Seal the joint between a motor's housing and its rear cover to IP65, at up to 111 °C.

The cover has a recess 1 mm deep round a pilot of 77.9 mm. The recess's outer wall is an 87.6 mm square with its corners on a 108.6 mm circle. Four metal lands, 7 mm wide, interrupt it: they surround the screws on a 94 mm circle, 32.5° from horizontal, and run straight out to the sides. Rim and lands touch the housing when the screws are tight.

The housing's flat face has an opening of 79 mm at its edge, with four pockets 8.6 mm wide on the diagonals that reach radius 48.3. A keyway 4.3 mm wide, 22.5° from straight down, also runs out through this face and reaches radius 41.6. All of these must lie inside the seal.

The cover has only four M4 screws and comes off for service. 1,200 a year.

With only four screws, the seal has to close under little force, so I use closed-cell silicone sponge, which also stands 111 °C. It is cut from flat sheet with a steel-rule die, a cheap tool for an outline like this.

The sheet is 1.5 mm thick in a 1 mm recess. When rim and lands touch, it is squeezed by a third, whatever the screws' torque.

The outline follows the recess 0.2 mm inside its walls, so the gasket drops in without stretching. Its hole is 78.4 mm and passes over the pilot. At the flats the strip is 4.4 mm wide, and 4.1 mm where it passes inside the screws.

The narrowest sealing path is about 2.3 mm, between a corner pocket and the land of the nearest screw. That is the place to watch in the water test.

The part in build123d (millimetres):

```python
"""Cover gasket."""

import math
from build123d import *

FRAME = 90
BODY_CORNER_D = 111
SCREW_CIRCLE, SCREW_OFFSET = 94, 12.5
SHIELD_SEAT_D = 78
COVER_SCREW_ANGLES = [45 - SCREW_OFFSET, 135 + SCREW_OFFSET, 225 - SCREW_OFFSET, 315 + SCREW_OFFSET]
COVER_RIM, COVER_LAND_W = 1.2, 7  # rim and lands bear on the housing, so the screws clamp metal to metal
GASKET_T = 1.5
GASKET_PLAY = 0.2
RECESS_R = 2.2
GASKET_ID = SHIELD_SEAT_D + 2 * GASKET_PLAY


def polar(radius, angle):
    return radius * math.cos(math.radians(angle)), radius * math.sin(math.radians(angle))


def recess_outline(inset=0):
    """The outer wall of the gasket's recess, or a line so far inside it; the screws stay outside."""
    with BuildSketch() as outline:
        Rectangle(FRAME - 2 * (COVER_RIM + inset), FRAME - 2 * (COVER_RIM + inset))
        Circle(BODY_CORNER_D / 2 - COVER_RIM - inset, mode=Mode.INTERSECT)
        for x, y in (polar(SCREW_CIRCLE / 2, a) for a in COVER_SCREW_ANGLES):
            with Locations((x + math.copysign(COVER_LAND_W, x), y)):
                SlotCenterToCenter(2 * COVER_LAND_W, COVER_LAND_W + 2 * inset, mode=Mode.SUBTRACT)
        if inset < RECESS_R:
            fillet([v for v in vertices() if max(abs(v.X), abs(v.Y)) > FRAME / 2 - COVER_RIM - inset - 0.01], RECESS_R - inset)
    return outline.sketch


with BuildPart() as gasket:
    with BuildSketch():
        add(recess_outline(GASKET_PLAY))
        Circle(GASKET_ID / 2, mode=Mode.SUBTRACT)
    extrude(amount=GASKET_T)

result = gasket.part
```
